At the shoulder of a robot, this fitting joins the upper arm's tube to the joint's housing. The tube measures 76.1 mm outside, and its end is bored to 69 mm for at least 25 mm; two opposed 4 mm pins cross it 12 mm from the end. The housing's round opening is 112 mm outside and 100 mm inside, 11 mm deep, with ten radial M4 screws at mid-depth and a slot for a 3 mm dowel, 5.5 mm deep, midway between two screws and a quarter turn from the tube's pins, on the side where the tube has a recess for its label. The tube's end stands 14 mm beyond the joint plane, which lies 1 mm outside the opening's face. Cables pass through the middle. A stop on the brakes bends the joint with 308 N m. We make 200 arms a year.

The radial screws need thread in this piece, so the plug that enters the housing has a 10 mm wall, tapped right through. It is 99.95 mm across, a close slip fit. From a 2 mm rim of 112 mm, flush with the housing, a cone narrows to the tube over 12 mm.

A 68.9 mm spigot, 25 mm long, is bonded into the tube with 0.05 mm of glue all round. Bending puts 308,000 / (π × 34.45²) / 25 = 3.3 MPa of shear on the glue, little for epoxy. The pins clock the fitting while it cures and lock it afterwards. They also go in with the fitting half a turn out, so before gluing its dowel hole must be turned to the side on which the tube has its label recess.

The weakest section is the spigot's root, with a 63 mm bore: 308,000 / 9,670 = 32 MPa. That suits 6061-T6, turned from tube in two chuckings. The open bore leaves the cables their room.

CAD program (FreeCAD, mm):

```python
"""Large flare."""

import FreeCAD as App
import Part
from FreeCAD import Vector

EDGE = 0.5  # lead-in on turned corners
SLIP = 0.05
PIN_FIT = 0.02  # a dowel's hole is reamed this much under to hold it, and this much over to take it
JOINT_GAP = 1  # between a housing's front face and the next link
DOWEL_D = 3
DOWEL_IN = 4.5
DOWEL_Z = -4.5

port_d = 112
band_w = 11
m = 4  # screws of coupling and retainer
screws = 10
rim = 10  # depth of the coupling's threads
flare = 12  # cone at the end of a link tube

port_bore = port_d - 12
plug_z = -JOINT_GAP - band_w  # the shoulder in the port
radial_z = -JOINT_GAP - band_w / 2

UPPER_TUBE = (76.1, 4, 69)
SPIGOT_L, BOND_GAP, FLARE_RIM = 25, 0.1, 2
TUBE_PIN, TUBE_PIN_Z = (4, 6), 12  # two at each end of a link tube clock its flare while the glue sets, and lock it

AIR = 1  # hole tools start this far outside the round face


def spun(*points):
    """Solid of revolution about z through (diameter, z) points."""
    corners = [Vector(d / 2, 0, z) for d, z in points]
    face = Part.Face(Part.makePolygon(corners + corners[:1]))
    return face.revolve(Vector(0, 0, 0), Vector(0, 0, 1), 360)


def reamed(d, depth):
    drill = d - 0.2
    end = -depth - 0.55
    return spun((0, AIR), (d, AIR), (d, -depth), (drill, -depth), (drill, end), (0, end - 0.3 * drill))


def bored(d, depth):
    return Part.makeCylinder(d / 2, depth + AIR, Vector(0, 0, -depth))


def radial(r, z, angle):
    """A place on a round face; its z points outward."""
    turn = App.Placement(Vector(0, 0, 0), App.Rotation(Vector(0, 0, 1), angle))
    return turn * App.Placement(Vector(r, 0, z), App.Rotation(Vector(0, 1, 0), 90))


def placed(tool, place):
    return tool.transformed(place.toMatrix())


def make_flare(tube):
    """The flared end of a link tube: it plugs into a port, and its spigot is bonded and pinned in the tube."""
    d, _, bore = tube
    neck, hollow = FLARE_RIM + flare, port_bore - 2 * rim
    plug_d = port_bore - SLIP
    spigot_d, spigot_bore = bore - BOND_GAP, bore - 6
    end = neck + SPIGOT_L
    body = spun(
        (hollow, plug_z + EDGE), (hollow + 2 * EDGE, plug_z),
        (plug_d - 2 * EDGE, plug_z), (plug_d, plug_z + EDGE),
        (plug_d, 0),
        (port_d - 2 * EDGE, 0), (port_d, EDGE),
        (port_d, FLARE_RIM),
        (d, neck),
        (spigot_d, neck),
        (spigot_d, end - EDGE), (spigot_d - 2 * EDGE, end),
        (spigot_bore + 2 * EDGE, end), (spigot_bore, end - EDGE),
        (spigot_bore, neck),
        (hollow, 0),
    )

    # The screw holes and the dowel hole of a piece that enters a port
    r = plug_d / 2
    holes = [placed(bored(m, rim + 2), radial(r, radial_z, (k + 0.5) * 360 / screws)) for k in range(screws)]
    holes.append(placed(reamed(DOWEL_D - PIN_FIT, DOWEL_IN), radial(r, DOWEL_Z, 0)))

    for angle in (90, 270):
        holes.append(placed(bored(TUBE_PIN[0] - PIN_FIT, 5), radial(bore / 2, neck + TUBE_PIN_Z, angle)))
    return body.cut(holes)


result = make_flare(UPPER_TUBE)
Part.show(result)
```
